One small screw has two jobs in the feed release of a pencil hardness tester. It locks a pull stem into a half nut, and it stops the nut from turning in its housing while the nut rises 3.5 mm.

Distances are from the nut's vertical axis. The stem has a groove, 3.2 mm wide, with its floor at 2 mm. The nut has an M3 thread from 2.5 to 7 mm. The housing's wall lies between 7 and 9 mm and has an upright slot, 4.5 mm wide and long enough for the lift. Past the wall, a hex key for another screw needs everything beyond 11 mm free.

The stem pulls with up to 12 N. The nut must be free to square itself on the feed screw's thread by a degree or so. The screw is fitted from outside, through the slot, and must come out again when the nut is worn. It meets oil and alcohol. Annual quantity: 300.

A standard M3 screw has no head that is both narrow enough for the slot and tall enough to guide in it, so this one is turned from 303 stainless. It is 7.5 mm long.

The M3 tip goes to the floor of the stem's groove and clamps there. To make sure that the tip seats first, the head's shoulder is 5.2 mm from the tip, which leaves it about 0.2 mm off the nut. The 12 N pull shears the tip, 2.3 mm across at its end: 12/4.15 = 2.9 MPa.

The head is 4.2 mm across in a 4.5 mm slot. This 0.3 mm of play lets the nut turn slightly and square itself on the feed screw. The head is 2.3 mm high, overlaps the wall by 1.8 mm, and ends 9.5 mm from the axis, clear of the key.

A relief of 2.3 mm diameter under the head gives the threading tool its run-out. A 1.2 mm screwdriver slot lets the screw be fitted and removed through the housing.

CAD program (build123d, mm):

```python
"""Guide screw. Origin at the tip, which locks the stem; the head runs in the housing's slot and stands 0.5 mm out of it, clear of the housing screw's key."""

from build123d import *

DRIVER_SLOT = (1.2, 1.2)  # width, depth
GUIDE_THREAD = 5.2
GUIDE_L = 7.5
GUIDE_RELIEF_D, GUIDE_RELIEF_L = 2.3, 1  # thread relief
GUIDE_HEAD_D = 4.2  # loose in its slot, so that the half nut squares itself on the feed screw
UNDER_PLANE = (Align.CENTER, Align.CENTER, Align.MAX)


def turn(*outline):
    """Revolves an outline of (diameter, z) corners about z."""
    with BuildSketch(Plane.XZ) as half:
        Polygon(*[(d / 2, z) for d, z in outline], align=None)
    revolve(half.sketch, Axis.Z)


def stub(m, tip, shoulder, relief_d, relief_l):
    """Outline of a male thread from its chamfered tip up to the relief under a shoulder."""
    return [(relief_d, tip), (m, tip + (m - relief_d) / 2), (m, shoulder - relief_l), (relief_d, shoulder - relief_l), (relief_d, shoulder)]


def driver_slot(z, length):
    with Locations((0, 0, z)):
        Box(length + 1, *DRIVER_SLOT, align=UNDER_PLANE, mode=Mode.SUBTRACT)


with BuildPart() as screw:
    turn((0, 0), *stub(3, 0, GUIDE_THREAD, GUIDE_RELIEF_D, GUIDE_RELIEF_L), (GUIDE_HEAD_D, GUIDE_THREAD),
         (GUIDE_HEAD_D, GUIDE_L - 0.3), (GUIDE_HEAD_D - 0.6, GUIDE_L), (0, GUIDE_L))
    driver_slot(GUIDE_L, GUIDE_HEAD_D)

result = screw.part
```
